- Seals the cover plate under the foot of an industrial robot, where the cables lie, against dust and splashes to IP54. Gear grease may reach it.
- Datum: centre of the plate. The cast seat is a machined ring, 282 mm inside and 314 outside.
- The steel plate is 312 mm across and 2 mm thick. Eight M4 screws on a 298 mm circle, the first at 22.5°, draw it up; their heads are 2.2 mm high.
- The seat lies 7 mm above the floor, and plate, seal and heads must all stay clear of the floor.
- It is opened only for service.
- 300 a year.

Plate and screw heads take 4.2 of the 7 mm, which leaves 2.8 for the seal and a gap to the floor. A flat gasket 1.2 mm thick fits. Drawn down to about 1 mm it is squeezed by 17 % and leaves 1.8 mm under the heads.

Nitrile withstands the grease. I cut it from sheet on a steel-rule die, which costs little at 300 a year and makes outline and holes in one stroke; a moulded ring would need a mould.

The outside follows the plate at 312 mm. The opening is 284 mm, so the inner edge stays 1 mm back from the casting's. This leaves a band 14 mm wide with the screws in its middle, and 4.75 mm of rubber on either side of each 4.5 mm hole.

CAD program (CadQuery, mm):

```python
"""Floor gasket."""

import cadquery as cq

CLEAR = {3: 3.4, 4: 4.5, 5: 5.5, 6: 6.6, 8: 9, 10: 11, 12: 13.5}
FLOOR_R = 156
GASKET_FREE = 1.2

gasket = (
    cq.Workplane("XY")
    .circle(FLOOR_R)
    .circle(FLOOR_R - 14)
    .polarArray(298 / 2, 22.5, 360, 8)
    .circle(CLEAR[4] / 2)
    .extrude(GASKET_FREE)
)

result = gasket
```
